When a drone banks, liquid must not leak between its tank's filler neck and the cap. The seal lies under the cap's flat roof, which stands 3 mm above the neck's rim when shut. Nothing stops it there: turned harder, it sinks to 2.2 mm, where the cap itself meets the rim. The rim is flat out to a diameter of 150 mm and then falls away in a 5 mm radius.

A ring on the roof, 148.6 mm outside, can locate the seal. Openings through the roof begin at a diameter of 160.4 mm and must stay outside the line where it seals. The cap is turned by a gloved hand, so undoing it should take no more than about 3 N m. The seal meets pesticide and sun, and 2,000 are used a year.

A hand-turned cap calls for a soft seal, so I use closed-cell EPDM foam. It closes on the rim with little force, stands the sun and does not soak up water. Oils and solvents in some pesticides swell EPDM, so it must still be tested by soaking it in the sprays that it will meet.

The sheet is 4 mm thick, and the shut cap leaves 3 mm, a squeeze of 25%. I estimate 80 N of closing force and 3 N m to undo it, both still to be tested. They hold only at 3 mm. Turned on to 2.2 mm, the cap squeezes the foam by 45% and takes more than 3 N m to undo, so I am asking the neck's designer for a stop on the thread that halts the cap at 3 mm; the neck must not be made without it.

The gasket is stretched over the cap's ring, to stay in the cap without glue. A bore of 148 mm would be only 0.6 mm smaller than the ring, and die-cut foam can be about 1 mm out, so the gasket could sit loose and fall from the open cap. The bore is therefore 145 mm, and the outside 157 mm. The ring then stretches the bore by at least 2.6 mm, and the foam still covers the rim's crest. Once stretched, it ends about level with the roof's openings, well outside the crest on which it seals. A flat ring needs only a steel-rule die, far cheaper than a rubber mould.

The model, in CadQuery, shows the gasket before it is stretched:

```python
"""Cap gasket."""

import cadquery as cq

NECK_D = 160
CAP_BORE = 170

GASKET_T, GASKET_BORE, GASKET_D = 4, NECK_D - 15, CAP_BORE - 13  # as cut: the cap's ring, 148.6 across, stretches it

result = cq.Workplane("XY").circle(GASKET_D / 2).circle(GASKET_BORE / 2).extrude(GASKET_T)
```
